Each side of a tin robot's box head carries a round, plain-coloured ear like a headphone. Both sides use one part, so 40,000 a year.

- It sits on a flat cheek of 0.23 mm sheet, and its middle is the datum. The neighbouring shell's flanges begin 8.5 mm above it, and the cheek bends into the face about 9 mm in front.
- The inside of the cheek can be reached while the ear is fitted, before the head is closed.
- A raised arm passes 11 mm outside the cheek.
- Children will pick at it: it must not turn or pull off, and no edge may stand up.

A headphone shape is a shallow cup, and 11.4 mm across stays well clear of flanges and face. It stands out 3 mm, far inside the arm's path. The cup is drawn 5.7 mm deep, half its diameter, because its wall must also yield the tabs, 2.7 mm long while straight. With 0.7 mm more for trimming, that takes a blank of 19.5 mm, 1.75 times the wall's middle diameter of 11.17 mm. Soft tinned steel of 0.23 mm bears about 1.8, so one draw is enough. The outer edge is rounded to 1.3 mm, which is pleasant to touch and leaves little to grip.

Four tabs, 2 mm wide and evenly spaced, carry on from the wall, pass through the cheek and fold inward behind it. They hold the rim down all round, and four of them can't turn in their slots. They are cut out of the wall after the draw, together with the rim between them: tabs on the blank would come out of the die distorted and uneven in length.

CAD program (FreeCAD, mm):

```python
"""Ear."""

from math import cos, radians, sin

import FreeCAD as App
import Part
from FreeCAD import Vector

TIN = 0.23  # tinplate of the shells
TAB_R = TIN / 2
TAB_L = 2.2
EAR_D = 11.4
EAR_H = 3
EAR_R = 1.3
EAR_TAB_W = 2
EAR_TAB_R = (EAR_D - TIN) / 2 - 0.05
Z = Vector(0, 0, 1)


def flap(root, width, rise, length, t=TIN, r=TAB_R):
    """A strip that leaves a sheet's edge at root, in the middle of its thickness."""
    # Through what the tab holds, then flat over it
    drop = rise - t / 2
    centre = Vector(root - r - t / 2, -width / 2, -drop)
    end = centre.x - length

    def on_bend(radius, angle):
        return centre + Vector(radius * cos(radians(angle)), 0, -radius * sin(radians(angle)))

    def bend(radius, start, middle, stop):
        return Part.Arc(on_bend(radius, start), on_bend(radius, middle), on_bend(radius, stop)).toShape()

    outer_top = Vector(root + t / 2, centre.y, 0)
    inner_top = Vector(root - t / 2, centre.y, 0)
    outer_end = Vector(end, centre.y, centre.z - r - t)
    inner_end = Vector(end, centre.y, centre.z - r)
    profile = Part.Wire([
        Part.makeLine(outer_top, on_bend(r + t, 0)),
        bend(r + t, 0, 45, 90),
        Part.makeLine(on_bend(r + t, 90), outer_end),
        Part.makeLine(outer_end, inner_end),
        Part.makeLine(inner_end, on_bend(r, 90)),
        bend(r, 90, 45, 0),
        Part.makeLine(on_bend(r, 0), inner_top),
        Part.makeLine(inner_top, outer_top),
    ])
    return Part.Face(profile).extrude(Vector(0, width, 0))


def hollowed(diameter, top, radius):
    """The tin skin of a drawn form, open at its rim."""
    form = cup_form(diameter, top, radius)
    return form.cut(cup_form(diameter - 2 * TIN, top - TIN, radius - TIN))


def level(edges, z):
    """The edges that lie flat at height z."""
    return [e for e in edges if abs(e.CenterOfMass.z - z) < 1e-3]


def cup_form(diameter, top, radius):
    form = Part.makeCylinder(diameter / 2, top)
    return form.makeFillet(radius, level(form.Edges, top))


ear = hollowed(EAR_D, EAR_H, EAR_R)

# four tabs
tab = flap(EAR_TAB_R, EAR_TAB_W, TIN, TAB_L)
tabs = [tab.rotated(Vector(0, 0, 0), Z, angle) for angle in range(0, 360, 90)]

result = ear.fuse(tabs).removeSplitter()
Part.show(result)
```
